Fibre cassettes, cable entries and a front plate ride on this sliding base of a 1U box, which travels 180 mm and must also lift out at the front; 5,000 a year, indoors. In mm from the centre line (x), front plate's face (y, rearwards) and box underside (z), it runs on rails at z 2.7, which start at y 9, between walls at x ±216.8, under a top at z 42.4 with a front edge stepped down to z 40.4 and a rear lip down to z 38.1 within x ±186; tabs and screws reach in to x ±202.5 at z 12.9 to 29.6, and a fixed strip, its top at z 1.5, ends at y 34. The plate's back is at y 1.2, with M3 screws at x ±208.5, z 10, and a tongue 10 x 1.2 rising at y 12.4; PG16 cable glands need holes 23 across at z 21.8, one open at x -170 and spares at -130, 130 and 170, and the open drawer bends the base with 12 N·m.

The tray is 1.5 mm HC340LA steel, turret-punched, bent and powder-coated; the punch also lances the stops and cuts the knock-outs. At 432.6 mm wide it has 0.5 mm a side before powder.

Two stops lanced down to z 0 have their faces at y 214, so they meet the strip after 180 mm. Tilting the front up lifts them over it. The side edges are only 6.2 mm high, to leave room under the tabs for that tilt. The price is strength: 12 N·m on a section of 52 mm³ is about 230 MPa. DC01 is sure to hold only 140 MPa, so it would miss by 90 MPa and could take a set. Hence HC340LA, which yields at 340 MPa or more and holds the full load at the same thickness. It springs back more than DC01 when bent, so the press brake needs its own angles for it.

The rear wall stays below the lip at z 37.2, but its ends rise to 41.7 and bear under the top. On the way out they dip 1.3 mm to pass the top's stepped front edge, once the tray's rear is off the rails. Notches to x 200.5 pass the tabs. Each front lug has a drawn collar, which gives the M3 thread 2.8 mm of length.

The model, in CadQuery:

```python
"""Tray."""

from math import sqrt
import cadquery as cq

T = 1.2  # housing and front plate
CORNER_R = 2
HEIGHT = 43.6  # 1U, IEC 60297
MID = HEIGHT / 2
DEPTH = 244
TIE_W, TIE_T = 25, 1.5  # cross tie under the mouth: it keeps the sides from splaying, and stops the drawer both ways
BASE = TIE_T  # underside of the runners
STROKE = 180
DRAWER_W = 432.6
FLANGE = 9
TONGUE_Y = 13
TONGUE_SLOT = (12, 1.6)
TRAY_T, EDGE_H = 1.5, 6.2  # HC340LA; with edges this low, DC01 could yield when the drawer is open
TRAY_Z = BASE + T  # the tray's underside, on the runners
FLOOR = TRAY_Z + TRAY_T
LUG_X, LUG_W, LUG_TOP, COLLAR_H = 204, 18, 14, 1.3  # lugs with tapped M3 collars
SCREW_Z = 10
SCREW_D = 3
WALL_W, WALL_TOP = 424, 37.2  # rear wall
WING_W, WING_TOP = 22, 41.7  # its ends run under the top and keep the drawer from tipping
PASS_L, PASS_H = 11.5, 22  # notches that pass the latch tabs, ear screws and earth stud
STOP_X, STOP_W, STOP_L = 188, 12, 5.5
STOP_Y, STOP_SHORT = FLANGE + TIE_W + STROKE, (sqrt(2) - 1) * TRAY_Z  # its face, and what the step takes off its length
ENTRY_D = 23  # PG16 entries, DIN 40430
GLAND_X, KNOCKOUTS = -170, (-130, 130, 170)
KNOCKOUT_CUT, BRIDGE = 1.5, 1.5  # a knock-out is cut through, and twists off its two bridges
LATCH_X = 208.5


def bent(plane, start, corner, end, t):
    """Section of a sheet with one square bend, from the corners of its outside."""
    a, c, b = cq.Vector(*start), cq.Vector(*corner), cq.Vector(*end)
    u, v = (a - c).normalized() * t, (b - c).normalized() * t
    outer, inner = c + v * 2, c + u * 2 + v
    return (
        plane.moveTo(a.x, a.y)
        .lineTo((c + u * 2).x, (c + u * 2).y)
        .tangentArcPoint((outer.x, outer.y), relative=False)
        .lineTo(b.x, b.y)
        .lineTo((b + u).x, (b + u).y)
        .lineTo((outer + u).x, (outer + u).y)
        .tangentArcPoint((inner.x, inner.y), relative=False)
        .lineTo((a + v).x, (a + v).y)
        .close()
    )


def across(y):
    """Workplane in x and z at depth y; it extrudes toward the front."""
    return cq.Workplane("XZ", origin=(0, y, 0))


x, front, rear = DRAWER_W / 2, T + 2 * TRAY_T, DEPTH - 2 * TRAY_T

# floor and side edge
tray = bent(across(rear), (0, TRAY_Z), (x, TRAY_Z), (x, TRAY_Z + EDGE_H), TRAY_T).extrude(rear - front)

# rear wall
wall = bent(
    cq.Workplane("YZ"), (rear - TRAY_T, TRAY_Z), (DEPTH, TRAY_Z), (DEPTH, WALL_TOP), TRAY_T
).extrude(WALL_W / 2)
wing = (
    across(DEPTH)
    .moveTo((WALL_W - WING_W) / 2, (WALL_TOP + WING_TOP) / 2)
    .rect(WING_W, WING_TOP - WALL_TOP)
    .extrude(TRAY_T)
    .edges("|Y and >Z")
    .fillet(CORNER_R)
)
notch = (
    across(DEPTH)
    .moveTo(WALL_W / 2, MID)
    .rect(2 * PASS_L, PASS_H)
    .extrude(TRAY_T)
    .edges("|Y")
    .fillet(CORNER_R)
)
tray = tray.union(wall).union(wing).cut(notch)

# stop
root = STOP_Y + STOP_L - STOP_SHORT
tray = tray.cut(
    cq.Workplane()
    .box(STOP_W, STOP_L, TRAY_T, centered=(True, False, False))
    .translate((STOP_X, root - STOP_L, TRAY_Z))
)
stop = (
    cq.Workplane("YZ", origin=(STOP_X, 0, 0))
    .polyline([
        (STOP_Y, 0), (root - TRAY_Z, 0), (root, TRAY_Z),
        (root, FLOOR), (root - TRAY_Z, TRAY_T), (STOP_Y, TRAY_T),
    ])
    .close()
    .extrude(STOP_W / 2, both=True)
)
tray = tray.union(stop)

# lug for the front plate
lug = (
    bent(
        cq.Workplane("YZ", origin=(LUG_X, 0, 0)),
        (T, LUG_TOP), (T, TRAY_Z), (front + TRAY_T, TRAY_Z), TRAY_T,
    )
    .extrude(LUG_W / 2, both=True)
    .edges("|Y and >Z")
    .fillet(CORNER_R)
)
collar = (
    across(T + TRAY_T + COLLAR_H)
    .moveTo(LATCH_X, SCREW_Z)
    .circle((SCREW_D + TRAY_T) / 2)
    .extrude(COLLAR_H)
)
screw = (
    across(T + TRAY_T + COLLAR_H)
    .moveTo(LATCH_X, SCREW_Z)
    .circle(SCREW_D / 2)
    .extrude(TRAY_T + COLLAR_H)
)
tray = tray.union(lug).union(collar).cut(screw)
tray = tray.mirror("YZ", union=True)

# round a knock-out; its bridges are narrowest at the rim, and break there
tip = ENTRY_D / 2 + BRIDGE
bridges = across(DEPTH).polyline([(tip, 0), (0, tip / 2), (-tip, 0), (0, -tip / 2)]).close().extrude(TRAY_T)
knockout = (
    across(DEPTH)
    .circle(ENTRY_D / 2)
    .circle(ENTRY_D / 2 - KNOCKOUT_CUT)
    .extrude(TRAY_T)
    .cut(bridges)
)

# one open cable entry and three shut ones
tray = tray.cut(across(DEPTH).moveTo(GLAND_X, MID).circle(ENTRY_D / 2).extrude(TRAY_T))
for k in KNOCKOUTS:
    tray = tray.cut(knockout.translate((k, 0, MID)))

tray = tray.cut(
    cq.Workplane()
    .box(*TONGUE_SLOT, TRAY_T, centered=(True, True, False))
    .translate((0, TONGUE_Y - T / 2, TRAY_Z))
)

result = tray
```
